Part: the shell of a roller that lifts a running conveyor belt from below. It turns on a fixed spindle.

Lengths are from the face of the elbow that the spindle stands on. Two sealed ball bearings, 150 mm outside and 24 wide, lie from 45 to 69 mm and from 229 to 253 mm. The outer rings turn with the shell under a steady load. A washer and screw behind the outer bearing reach to 284 mm and should lie protected. The opposite arm leaves room up to 310 mm.

A polyurethane sleeve, 159.1 mm inside and 168 outside, covers the shell over its full length and meets the belt. The load is 29 kN, or 40 kN if the lift stalls. The shell works in ore dust and rain. We need twelve a year.

Between a 150 mm bearing and a 159.1 mm sleeve there is little room, so the shell is a thin steel tube with turned seats. I start from S355 tube and finish it at 159 mm outside and 139 mm inside.

It runs from 4 to 294 mm, so it is 290 mm long, clears the elbow, and covers the end screw. Each end is bored to 149.96 mm, 65 mm deep. That puts a 5.5 mm shoulder behind each bearing, and both seats can be turned in line. The 0.04 mm of interference keeps the rings from creeping, since the load travels round them.

In the bored ends 4.5 mm of wall remain. The bearing's ring backs up 24 mm of that, and the outer 41 mm need a backing of their own. Between the seats the wall is 10 mm. As a beam the shell is no issue: the bearings sit so near the ends that a stall gives only a few MPa. But the belt also bends the wall as a ring. With the load spread over 290 mm, that gives 107 MPa in the 10 mm wall, and 147 at a stall, which S355 bears.

The outer 41 mm, taken as a ring of their own, would see 540 MPa under 29 kN, over the steel's yield of 355. The bearing beside them helps, but by how much I can't count on. The shell can't be thicker there, since the bearing goes in that way. So each end takes a ring of S355, pressed in after the bearing, 150 mm outside, 130 inside and 40 long. The rings are pieces of their own, and I ask the roller's designer to add two to each shell, which isn't to run without them. The bore holds them with the same 0.04 mm of interference. Flush with the shell's end, a ring stays 1 mm off the bearing, and it clears the spindle's collar and end washer, both 112 mm across. It is so much stiffer than the thin wall that it takes over nine tenths of the load there, and a stall gives it about 130 MPa. Edges are chamfered for pressing in and for the sleeve.

The model, in build123d:

```python
"""Short roller's shell. z = 0 is its end beside the elbow, 4 mm from the elbow's face."""

from build123d import *

SHORT_ROLLER = 290
ROLLER_GAP = 4
SHELL_D, ROLLER_BORE = 159, 139  # the steel tube under the lagging
ROLLER_BEARINGS = {"Long": (100, 150, 50), "Short": (100, 150, 24)}  # bore, outside, width; this shell takes the short one, a 6020
COLLAR_L = 45


def outline(*points):
    """A polygon as a face, whichever way round it is given."""
    points = [Vector(p) for p in points]
    anticlockwise = sum(a.cross(b).Z for a, b in zip(points, points[1:] + points[:1])) > 0
    return Face(Wire.make_polygon(points if anticlockwise else points[::-1]))


def drilled(*holes, plane=Plane.XY, deep=400):
    """Cutters for round holes, each given as (diameter, places), square to plane and deep to both sides."""
    return [Solid.make_cylinder(d / 2, 2 * deep, Plane(plane.from_local_coords((*tuple(p)[:2], -deep)), x_dir=plane.x_dir, z_dir=plane.z_dir)) for d, places in holes for p in places]


def turned(*profile, holes=()):
    """A piece turned about z from its half section (diameter, z), with bolt holes along z."""
    with BuildPart() as piece:
        with BuildSketch(Plane.XZ):
            add(outline(*[(d / 2, z) for d, z in profile]))
        revolve(axis=Axis.Z)
        if holes:
            add(drilled(*holes), mode=Mode.SUBTRACT)
    return piece.part


long = SHORT_ROLLER
bearing = ROLLER_BEARINGS["Short"]

seat, deep = bearing[1] - 0.04, COLLAR_L - ROLLER_GAP + bearing[2]  # each bore takes the bearing, then a separate ring of 150 x 130 x 40 that backs the thin wall

result = turned((seat + 2, 0), (SHELL_D - 2, 0), (SHELL_D, 1), (SHELL_D, long - 1), (SHELL_D - 2, long), (seat + 2, long), (seat, long - 1), (seat, long - deep),
              (ROLLER_BORE, long - deep), (ROLLER_BORE, deep), (seat, deep), (seat, 1))
```
